The free end of a router's lead screw needs a steady. Your part stands on the flat top of a 20 mm wide cross member and holds a ball bearing, 8 × 16 × 5 mm, with its axis 20 mm above that face.

Along the screw, measure from the member's middle line towards the front: the bearing sits from 3 to 8 mm and the screw ends at 8.5 mm. A T-slot, 6.2 mm wide, runs along the member's middle line. Two M5 screws go down into hammer nuts in it, 17 mm to each side of the axis, and the block can slide sideways until they are tight. The bearing goes into the part at the works, from the front. The screw slips through its inner ring. The router's table passes overhead, with its underside 12 mm above the axis; at its front stop its edge, rounded to 1.5 mm, is 7 mm behind the middle line.

There is no thrust here: the motor end takes it. What remains is a share of the screw's 67 g and the side force from slight misalignment. Indoors, dry dust, 5,000 a year.

With no thrust and little side load, what matters is the bearing's height above the foot. I mould the block in ABS and then bore the seat to 15.92 mm, measured from the foot, so the mould's tolerance doesn't shift the axis.

The block is 16 mm thick, inside the member's 20 mm. Its foot is 44 mm wide and 6.5 mm thick, for screws at ±17 mm. The crown has a radius of 12 mm. A full round of that size is level with the table's underside, and at the front stop the table reaches 1 mm over the block: only its rounded edge then keeps them apart, by less than 0.1 mm, which the mould's tolerance can use up. So the crown has a flat 11 mm above the axis, which gives 1 mm of air. The flat falls 0.3 mm towards the front, for draft, and leaves about 2.8 mm of plastic over the bearing.

The bearing enters from the front to a depth of 5 mm and stops on a 2.5 mm rib with a 13 mm hole. Behind the rib the bore opens out again to save plastic.

A window under the ring and small pockets in the sole keep the walls thin. About 2.5 mm remains between the bearing and the window. The foot's sole is square to the bore, without draft, so the block stands upright.

CAD program (build123d, mm):

```python
"""Pillow block. The bore along z, the square foot toward -y; z = 0 is the rear face, 8 mm behind the member's middle line, and the bearing enters from the front, at z = 16."""

import math
from build123d import *

SUPPORT_AXIS = 20
BEARING_D = 16
BEARING_W = 5
BEARING_RELIEF = 13
PRESS = 0.08  # interference of the bearing in its seat, which has a shoulder and is bored to H7 after moulding
LEAD_IN = 0.5
M5_CLEAR = 5.5
RIB = 2.5
DRAFT, CORE_DRAFT = 0.5, 1
POCKET_CORNER, ROOT_R = 1.4, 1
PILLOW_FOOT, PILLOW_FOOT_H, PILLOW_T, PILLOW_R, PILLOW_HOLES = 44, 6.5, 16, 12, 34
PILLOW_WINDOW, PILLOW_FLOOR, PILLOW_RING = 16, 3, 10.5
PILLOW_TOP = 11  # the crown's flat, above the axis: 1 mm below the table's underside
PILLOW_POCKET, PILLOW_POCKET_X = (3, 11.5, 4), 11  # under each leg: width, length, depth
X, Y, Z = Vector(1, 0, 0), Vector(0, 1, 0), Vector(0, 0, 1)
BOTH = (-1, 1)


def slope(degrees):
    return math.tan(math.radians(degrees))


def drill(start, way, d, depth, lead_in=0):
    """Cuts a flat-bottomed hole into the part that is being built."""
    plane = Plane(start, z_dir=way)
    add(Solid.make_cylinder(d / 2, depth, plane), mode=Mode.SUBTRACT)
    if lead_in:
        add(Solid.make_cone(d / 2 + lead_in, d / 2, lead_in, plane), mode=Mode.SUBTRACT)


def core_pin(start, way, d, length, angle=CORE_DRAFT):
    """It widens from that diameter by its draft."""
    return Solid.make_cone(d / 2, d / 2 + length * slope(angle), length, Plane(start, z_dir=way))


def cored_hole(start, way, d, depth, angle=CORE_DRAFT):
    add(core_pin(start, way, d, depth, angle), mode=Mode.SUBTRACT)


def patch(u0, u1, v0, v1, mode=Mode.ADD):
    """A rectangle between those bounds, in the sketch that is being built."""
    with BuildSketch(mode=Mode.PRIVATE) as area:
        with Locations(((u0 + u1) / 2, (v0 + v1) / 2)):
            Rectangle(abs(u1 - u0), abs(v1 - v0))
    add(area.sketch, mode=mode)


def pockets(plane, plan, depth, angle=CORE_DRAFT):
    """What a core leaves hollow: the plan's faces sunk along the plane's normal, with draft, round corners and a round floor."""
    rooms = []
    for face in plan.faces():
        with BuildPart(mode=Mode.PRIVATE) as room:
            with BuildSketch(plane) as mouth:
                add(face)
                fillet(mouth.vertices(), POCKET_CORNER)
            extrude(mouth.sketch, amount=depth)
            draft(room.faces().sort_by(Axis(plane.origin, plane.z_dir))[1:-1], plane, angle)
            fillet(room.faces().sort_by(Axis(plane.origin, plane.z_dir))[-1].edges(), ROOT_R)
        rooms.append(room.part)
    return rooms


PILLOW_SOLE = Plane((0, -SUPPORT_AXIS, PILLOW_T / 2), x_dir=X, z_dir=Y)
PILLOW_CROWN = Plane((0, PILLOW_TOP, 0), x_dir=X, z_dir=-Y - Z * slope(CORE_DRAFT))  # falls towards the front, for draft

width, length, depth = PILLOW_POCKET
with BuildSketch() as window:
    Rectangle(PILLOW_WINDOW, SUPPORT_AXIS - PILLOW_FLOOR, align=(Align.CENTER, Align.MAX))
    Circle(PILLOW_RING, mode=Mode.SUBTRACT)
    fillet(window.vertices(), 0.6)
with BuildSketch() as sole:
    with GridLocations(2 * PILLOW_POCKET_X, 0, 2, 1):
        Rectangle(width, length)
hollows = pockets(PILLOW_SOLE, sole.sketch, depth)
with BuildPart() as block:
    with BuildSketch() as outline:
        Circle(PILLOW_R)
        Rectangle(2 * PILLOW_R, SUPPORT_AXIS, align=(Align.CENTER, Align.MAX))
        patch(-PILLOW_FOOT / 2, PILLOW_FOOT / 2, -SUPPORT_AXIS - 1, PILLOW_FOOT_H - SUPPORT_AXIS)
        fillet(outline.vertices().group_by(Axis.Y)[1].sort_by(Axis.X)[1:-1], 0.6)
    extrude(amount=PILLOW_T, taper=DRAFT)
    split(bisect_by=PILLOW_SOLE)
    split(bisect_by=PILLOW_CROWN)
    extrude(window.sketch, amount=PILLOW_T, taper=DRAFT, mode=Mode.SUBTRACT)
    add(hollows, mode=Mode.SUBTRACT)
    drill((0, 0, PILLOW_T), -Z, BEARING_D - PRESS, BEARING_W, LEAD_IN)
    cored_hole((0, 0, PILLOW_T), -Z, BEARING_RELIEF, PILLOW_T)
    cored_hole((0, 0, PILLOW_T - BEARING_W - RIB), -Z, BEARING_D, PILLOW_T)
    for side in BOTH:
        cored_hole((side * PILLOW_HOLES / 2, PILLOW_FOOT_H - SUPPORT_AXIS, PILLOW_T / 2), -Y, M5_CLEAR, PILLOW_FOOT_H)

result = block.part
```
